- Passes the force of a coil spring to the moving end of a prosthetic knee's damper.
- Datum: the axis of the damper's rod, 9.96 mm in diameter.
- Above: a flat bracket face 21 mm wide. Across the other way it reaches 11.25 mm to one side of the axis and 21.25 mm to the other.
- Below: a spring 38 mm outside and 32.4 mm inside, pressing with 84 N when the knee is straight and 169 N when it is fully bent.
- The rod begins to taper 1.4 mm below the bracket face.
- The spring must stay centred and off the damper's cylinder.
- Height available: 3.5 mm, from the bracket face to the cylinder's end cap when the knee is fully bent. Five a year, for indoor use.

A round spring overhangs the narrow bracket, so this plate has to bridge about 7 mm from the bracket's edge to the coil. I turn it from 7075-T6 in one go and part it off.

It is 3 mm thick over the middle. With half of 169 N on one side, the bending moment at the bracket's edge is about 0.6 N m. A 24 mm wide section there sees about 17 MPa.

The outer 3 mm is stepped to half thickness. This makes a 38 mm flange for the coil and a 32 mm spigot that centres it with 0.2 mm all round. A 0.5 mm chamfer helps the spigot into the spring. The 10.1 mm bore centres the plate on the rod's full diameter, below its taper. The spring keeps the plate against the bracket.

The model, in CadQuery:

```python
"""Spring retainer."""

import cadquery as cq

LEAD_IN = 0.5
SPRING_D = 38
RETAINER_T, RETAINER_SPIGOT_D = 3, 32
ROD_D = 10


def half_section(*points):
    """The half section of a turned piece from (diameter, z)."""
    return cq.Workplane("XZ").polyline([(d / 2, z) for d, z in points]).close()


retainer = half_section(
    (ROD_D + 0.1, 0),
    (RETAINER_SPIGOT_D - 1, 0),
    (RETAINER_SPIGOT_D, LEAD_IN),
    (RETAINER_SPIGOT_D, RETAINER_T / 2),
    (SPRING_D, RETAINER_T / 2),
    (SPRING_D, RETAINER_T),
    (ROD_D + 0.1, RETAINER_T),
).revolve(360, (0, 0, 0), (0, 1, 0))

result = retainer
```
